- Turns with a fan. It gives a Hall sensor six pulses a turn and also collects flux from a still coil.
- Datum: axis z.
- Seat: a steel neck 62 mm in diameter above a shoulder at z 23. The neck's end, at z 25.7, is staked over the part and holds it.
- Coil can: steel, outer radius 36.5 mm, z 26.5 to 53, standing still. Flux must cross from it with little gap.
- Sensor: centred at radius 38.2 mm, behind the roof of a plastic channel. The channel spans radius 36.2 to 40.2 mm, with its roof at z 48.6.
- Housing below: up to z 22.
- Bearing play and tilt must not cause contact.
- Speed to 4,500 rpm; road water and salt.
- 50,000 a year.

Both jobs need soft steel close to the coil can, so one pressing does both. I blank a six-pointed star from 2 mm DC01 and bend its points up as teeth, then zinc plate it.

The teeth stand at radius 37.2 to 39.2 mm: 0.7 mm outside the can for the flux, and 1 mm from each side of the sensor's channel. They end at z 47.6, 1 mm under its roof.

Each tooth is 20 mm wide. That is about 30 degrees, so teeth and gaps are nearly equal and the signal is even.

At 4,500 rpm a tooth of 7.7 g pulls outward with about 65 N. On a 20 x 2 mm section, about 11 mm below its centre, this gives some 55 MPa, which DC01 takes.

The ring's hole clears the neck by 0.05 mm a side. The bends have an inner radius of one thickness.

The model, in FreeCAD:

```python
"""Speed target."""

import math

import FreeCAD as App
import Part
from FreeCAD import Vector

main_bearing, main_z = (30, 55, 19, 38), 4  # double-row 3006: bore, outside, width, inner ring
coil_z = 29
main_top = main_z + main_bearing[2]
play = 0.05
insert_neck_r = 31
target_r, target_ring_r, target_t, tooth_count, tooth_w = 39.2, 36.2, 2, 6, 20
target_top = main_top + target_t
can_t = 2
can_z = coil_z + 24
bobbin_top = can_z - can_t
harness_z = bobbin_top - 1.1  # the channel's roof lies sensor_wall below this level
tooth_gap, sensor_wall = 1, 1.3
target_z = harness_z - sensor_wall - tooth_gap

bend_r, bend_z = target_r - 2 * target_t, main_top + 2 * target_t
diagonal = Vector(math.sqrt(0.5), 0, -math.sqrt(0.5))
bend_centre = Vector(bend_r, 0, bend_z)

p1 = Vector(insert_neck_r + play, 0, main_top)
p2 = Vector(bend_r, 0, main_top)
p3 = Vector(target_r, 0, bend_z)
p4 = Vector(target_r, 0, target_z)
p5 = Vector(target_r - target_t, 0, target_z)
p6 = Vector(target_r - target_t, 0, target_top + target_t)
p7 = Vector(bend_r, 0, target_top)
p8 = Vector(insert_neck_r + play, 0, target_top)

profile = Part.Wire([
    Part.LineSegment(p1, p2).toShape(),
    Part.Arc(p2, bend_centre + diagonal * (2 * target_t), p3).toShape(),
    Part.LineSegment(p3, p4).toShape(),
    Part.LineSegment(p4, p5).toShape(),
    Part.LineSegment(p5, p6).toShape(),
    Part.Arc(p6, bend_centre + diagonal * target_t, p7).toShape(),
    Part.LineSegment(p7, p8).toShape(),
    Part.LineSegment(p8, p1).toShape(),
])
target_cup = Part.Face(profile).revolve(Vector(0, 0, 0), Vector(0, 0, 1), 360)

tooth = Part.makeBox(tooth_w, tooth_w, target_z, Vector(target_r - tooth_w / 2, -tooth_w / 2, 0))
teeth = [
    tooth.rotated(Vector(0, 0, 0), Vector(0, 0, 1), i * 360 / tooth_count)
    for i in range(tooth_count)
]
target_plan = Part.makeCylinder(target_ring_r, target_z).multiFuse(teeth)

result = target_cup.common(target_plan).removeSplitter()
Part.show(result)
```
